To read a motor's angle, a disc magnet of 6 × 2.5 mm must turn centred in front of a sensor. The shaft ends in a 4.96 mm shoulder, z = 0, from which a stub of 3.96 × 2.5 mm projects; the magnet's free face has to lie at z = 5.5. The first 2.9 mm from the shoulder are surrounded by a brake with an 8.6 mm bore, which must not be touched. The shaft turns at up to 4,900 rpm, the magnet's field must not be drawn aside, and both joints are bonded; 400 holders a year are wanted.

What counts is that the magnet runs true to the shaft. Both seats, 6.05 mm for the magnet and 4 mm for the stub, are therefore bored in one chucking, and the cup is then faced to its length of 5.5 mm, which sets the magnet's distance from the shoulder.

Aluminium 6061 is non-magnetic and leaves the field alone; a steel cup would short part of it round the magnet's edge.

The outside is 7.8 mm. It clears the brake's bore by 0.4 mm all round and leaves a wall of almost 0.9 mm beside the magnet. The magnet seat is exactly as deep as the magnet, so the faces end flush. The small bore is 3 mm long and the stub 2.5 mm, which leaves 0.5 mm behind the magnet for surplus adhesive.

The model, in CadQuery:

```python
"""Magnet cup, the other way up from the brief: the magnet's free face is at z = 0, the end on the shaft's shoulder at z = 5.5."""

import cadquery as cq

BOND_GAP = 0.05
MAGNET_D = 6
MAGNET_T = 2.5
CUP_D = 7.8
CUP_BORE = 4
CUP_L = 5.5

result = (
    cq.Workplane("XY")
    .circle(CUP_D / 2)
    .circle(CUP_BORE / 2)
    .extrude(CUP_L)
    .cut(cq.Workplane("XY").circle((MAGNET_D + BOND_GAP) / 2).extrude(MAGNET_T))
)
```
